Design the piece that joins a cutter to the motor shaft of a small engraving spindle.

- Shaft: 5 mm across, plain, ending 26 mm below the motor's face. A boss 13 mm across takes up the first 4 mm below that face.
- Cutters: 3.175 mm (1/8 inch) shanks, changed often by the user with a hex key.
- Reach: with the spindle at its lowest, the table is 56 mm below the motor's face. A 30 mm engraving bit must still touch it.
- Speed 10,000 rpm, so the cutter must run true to the shaft and the piece should be slim and light.
- Torque 0.02 N m, with peaks of 0.03; side force at the cutter up to 20 N.
- Dust from wood and circuit boards.
- 400 a year, for a cheap machine.

A 30 mm bit that touches the table has its upper end 56 − 30 = 26 mm below the motor's face, exactly where the shaft ends. So a shank that butts against the shaft just reaches. A web between them would set the bit lower, which the reach allows, but it would lengthen the overhang and keep the two bores from being cut from one end. So there is none. One bore simply runs into the other: 5 mm wide for 17 mm, then 3.175 mm for the last 9 mm.

Both bores are made in one chucking, since any offset between them shows as runout at the cutter. Brass C360 suits this: it cuts cleanly to size and needs no finish.

The outside is 9 mm, slim for 10,000 rpm, and leaves a 2 mm wall over the shaft for an M3 thread. Set screws at 4.5 and 20 mm from the mouth hold shank and shaft. At the peak torque the shank pulls with only 0.03/0.00159 = 19 N at its surface. A collet would run truer, but costs more than this machine allows.

The whole is 26 mm long, with 0.3 mm lead-ins at both bores.

CAD program (OpenSCAD, mm):

```openscad
// Chuck. The cutter's mouth lies on z = 0, 35 mm below the motor's face; z points up, to the motor.

$fn = 96;
eps = 0.01;

// chamfers of the outside edges, and of the bores
LEAD_IN = 0.5;
BORE_EDGE = 0.3;
CHUCK_D = 9;
CHUCK_L = 26;
CHUCK_SCREWS = [4.5, 20];
CHUCK_GRIP = 9;  // of a cutter that is pushed home
SHANK = 3.175;  // 1/8 inch cutter shanks
SPINDLE_SHAFT = 5;

// The room of a bore with a lead-in whose mouth is at the origin; it runs to -z.
module seat(d, depth, edge = LEAD_IN) {
    rotate_extrude()
        polygon([
            [0, -depth],
            [d / 2, -depth],
            [d / 2, -edge],
            [d / 2 + edge + eps, eps],
            [0, eps]
        ]);
}

// A cylinder on z = 0 with both of its edges chamfered.
module chamfered_cylinder(d, h, edge) {
    rotate_extrude()
        polygon([
            [0, 0],
            [d / 2 - edge, 0],
            [d / 2, edge],
            [d / 2, h - edge],
            [d / 2 - edge, h],
            [0, h]
        ]);
}

module chuck() {
    difference() {
        chamfered_cylinder(CHUCK_D, CHUCK_L, LEAD_IN);

        // shaft bore
        translate([0, 0, CHUCK_L])
            seat(SPINDLE_SHAFT, CHUCK_L - CHUCK_GRIP, BORE_EDGE);

        // cutter bore, open to the shaft bore
        mirror([0, 0, 1])
            seat(SHANK, CHUCK_GRIP + eps, BORE_EDGE);

        // clamping screws
        for (z = CHUCK_SCREWS)
            translate([0, 0, z])
                rotate([0, 90, 0])
                    cylinder(d = 3, h = CHUCK_D);
    }
}

chuck();
```
